Inside a robot servo, a partition separates the greased gear from the motor and carries the motor shaft's front bearing. Datum: the rear face of the gear's toothed ring; distances run toward the motor.
- Toothed ring: 85 mm across, with sixteen M4 screws on a 75 mm circle that pass on into the motor housing.
- Motor housing, of aluminium: a bore of 84.97 mm surrounds ring and partition, up to a shoulder at 3 mm against which the screws clamp them.
- The gear's cam turns right up to the datum plane, inside a 64 mm circle.
- Bearing: sealed, 25 × 37 × 7 mm, from 2 to 9 mm. It must float lengthways, pushed by a wave spring 0.5 mm thick as fitted.
- Motor windings begin at 4.5 mm and leave a 45 mm opening.
- The cam may run at most 0.02 mm off the toothed ring's centre, at 2,000 rpm.
- Grease is sealed by an O-ring of 67 × 1 mm.
- 200 a year.

Concentricity is the job here, so rim and bearing seat are turned in one chucking. The part is 6061-T6, so that it expands with the aluminium housing round it.

The rim is 85 mm across and the housing shrinks onto it with 0.03 mm, so no play is left there. The bearing seat is 37.01 mm. That 0.01 mm lets the outer ring slide under its spring, and by itself puts the shaft 0.005 mm off centre. A standard ring may also be 0.011 mm under its 37 mm, which makes that up to 0.0105 mm. The seat's own tolerance, ±0.008 mm, adds 0.004 mm. At 60 °C the aluminium seat has outgrown the steel ring by 0.017 mm, which adds another 0.0085 mm. That makes 0.023 mm, so the part as drawn misses the 0.02 mm. The seat must be turned to between 37.000 and 37.010 mm, and the bearing ordered in class P5, whose outer ring is at most 0.007 mm under size. The ring still slides, and the shaft then lies at most (0.010 + 0.007 + 0.017) / 2 = 0.017 mm off centre by its play.

The plate is 3 mm thick, which leaves 1.5 mm to the windings. The bearing needs more length than that, so it sits in a sleeve 41 mm across that reaches into the windings' opening with 2 mm of air all round.

On the gear's side a recess 69 mm wide and 0.8 mm deep does two jobs: it squeezes the O-ring's 1 mm cord and keeps the plate clear of the cam. A thin lip of 34 mm bore backs the spring. Sixteen 4.5 mm holes pass the screws.

The model, in CadQuery:

```python
"""Bearing shield 88. The datum, the rear face of the gear's toothed ring, is at z = 58; z rises toward the motor."""

import cadquery as cq

EDGE = 0.4  # lead-in chamfer
RING_PLAY = 0.01
CLEAR = {2: 2.4, 2.5: 2.9, 3: 3.4, 4: 4.5, 5: 5.5, 6: 6.6, 8: 9}  # ISO 273
RUN_GAP = 0.5
SHIELD_T = 3
WAVE_L = 0.5  # wave spring as fitted

# 6805, floats on the wave spring
front_d, front_w = 37, 7

screw = 4
flange_t = 8
gear_d = 85
stack_circle = 75
stack_screws = 16
seal = (55, 63, 5)  # bore, outside, width
race_w = 10
cup_l = 34
oring = (67, 1)  # bore, cord
stator_bore = 44

cord_room = 0.8 * oring[1]
groove_d = oring[0] + 2 * oring[1]
z_gear = flange_t + RUN_GAP
z_race = z_gear + seal[2]
z_cup = z_race + race_w + RUN_GAP
z_shield = z_cup + cup_l
z_motor = z_shield + SHIELD_T
z_wave = z_shield + SHIELD_T / 2
z_front = z_wave + WAVE_L

z0, z1 = z_shield + cord_room, z_front + front_w
rim, hub, lip = gear_d, min(front_d + 4, stator_bore + 0.4), front_d - 3
seat = front_d + RING_PLAY

shield = (
    cq.Workplane("XZ")
    .polyline([
        (rim / 2, z_shield), (rim / 2, z_motor), (hub / 2, z_motor), (hub / 2, z1),
        (seat / 2, z1), (seat / 2, z_wave), (lip / 2, z_wave), (lip / 2, z0),
        (groove_d / 2, z0), (groove_d / 2, z_shield),
    ])
    .close()
    .revolve(360, (0, 0), (0, 1))
)

# rim, then the mouth and the outside of the hub
shield = shield.edges(cq.selectors.RadiusNthSelector(-1)).chamfer(EDGE)
shield = shield.faces(">Z").edges(cq.selectors.RadiusNthSelector(0)).chamfer(EDGE)
shield = shield.faces(">Z").edges(cq.selectors.RadiusNthSelector(-1)).chamfer(0.3)

stack_holes = (
    cq.Workplane("XY", origin=(0, 0, z_shield))
    .polarArray(stack_circle / 2, 0, 360, stack_screws)
    .circle(CLEAR[screw] / 2)
    .extrude(SHIELD_T)
)

result = shield.cut(stack_holes)
```
